- Covers the mains terminals on top of a voltage stabiliser. An installer removes it with a screwdriver; 3,000 a year.
- Datum: midway between two M4 threads in the case's top, 103 mm apart; x right, y back.
- Under it stands a moulded terminal block, 86 mm wide, from y -47.5 to 48.5. Its own rear wall, 12.3 mm high, guides the cables out at the back.
- Live studs end 7 mm above the case's top and need 5.5 mm of air to any earthed metal.
- A cable clamp in the block rises to 12.1 mm with the thickest cores.
- Cable entries start 1.5 mm above the case's top. No opening may pass a 12.5 mm ball.
- Room: a socket begins at x -66, and a cable tie point at y 57.5.
- If the cover is of metal, it must be earthed without a lead of its own.
- Hall air, 5 to 40 °C; no load but a hand.

The height follows from three neighbours. At 14 mm outside, the roof's underside is 12.8 mm above the case. That leaves 5.8 mm over the live studs and 0.7 mm over the clamp on its thickest cores. The cable entries become 12.8 - 1.5 = 11.3 mm high, too low for a 12.5 mm ball.

The cover is a hat of 1.2 mm DC01, 90 mm wide and 98 mm long, which clears the block's sides by 0.8 mm. A foot 11 mm wide runs along each side, with one 4.5 mm hole for an M4 screw. Toothed washers under the screw heads bite through the paint and earth the cover.

The front wall is folded down from the roof and closes to 0.25 mm from each side, so no corner needs welding. The back stays open, because the block's rear wall closes it around the cables.

It is laser-cut, then the feet, the sides and the front wall are bent in that order. Powder coating follows.

The part in OpenSCAD (millimetres):

```openscad
// Terminal cover. A hat with a front wall; the cables leave at the open back.

$fn = 96;

CLEAR_4 = 4.5;  // clearance hole for M4
SHEET = 1.2;
CORNER_GAP = 0.5;
LID_W = 90;
LID_L = 98;
LID_H = 14;
LID_FLANGE = 11;
LID_SCREW_X = 51.5;
LID_R = 0.8;
LID_GAP = 0.3;

side = (LID_W - SHEET) / 2;
roof = LID_H - SHEET / 2;
tip = LID_W / 2 + LID_FLANGE;
front = (SHEET - LID_L) / 2;
bend = LID_R + SHEET;
eps = 0.01;

function unit(v) = v / norm(v);
function left(v) = [-v.y, v.x];

// One face of the sheet, d to the left of its middle line; square bends of middle radius m.
function face(points, m, d) =
    let (
        n = len(points) - 1,
        dirs = [for (i = [0 : n - 1]) unit(points[i + 1] - points[i])],
        steps = ceil($fn / 4)
    )
    [
        points[0] + d * left(dirs[0]),
        for (i = [1 : n - 1])
            let (
                u = dirs[i - 1],
                v = dirs[i],
                centre = points[i] + m * (v - u),
                radius = m - d * sign(left(u) * v)
            )
            for (k = [0 : steps])
                let (a = 90 * k / steps)
                centre + radius * (sin(a) * u - cos(a) * v),
        points[n] + d * left(dirs[n - 1])
    ];

// The section of a sheet t thick, bent at inside radius r, about its middle line.
module folded(points, t, r) {
    one = face(points, r + t / 2, t / 2);
    other = face(points, r + t / 2, -t / 2);
    polygon(concat(one, [for (i = [len(other) - 1 : -1 : 0]) other[i]]));
}

module hat() {
    rotate([90, 0, 0])
        linear_extrude(LID_L, center = true)
            folded([[-tip, SHEET / 2], [-side, SHEET / 2], [-side, roof],
                    [side, roof], [side, SHEET / 2], [tip, SHEET / 2]], SHEET, LID_R);
}

module wall() {
    rotate([90, 0, 90])
        linear_extrude(LID_W - 2 * bend, center = true)
            folded([[front, LID_GAP], [front, roof], [0, roof]], SHEET, LID_R);

    // the wall closes up to the sides
    width = LID_W - 2 * SHEET - CORNER_GAP;
    translate([-width / 2, front - SHEET / 2, LID_GAP])
        cube([width, SHEET, LID_H - bend - 2 * LID_GAP - CORNER_GAP]);
}

difference() {
    union() {
        difference() {
            hat();
            // corner relief for the brake
            translate([0, -LID_L / 2, LID_H])
                cube([LID_W + 2 * eps, 2 * (bend + LID_GAP), 2 * (bend + LID_GAP)], center = true);
        }
        wall();
    }
    for (x = [-LID_SCREW_X, LID_SCREW_X])
        translate([x, 0, -eps])
            cylinder(d = CLEAR_4, h = SHEET + 2 * eps);
}
```
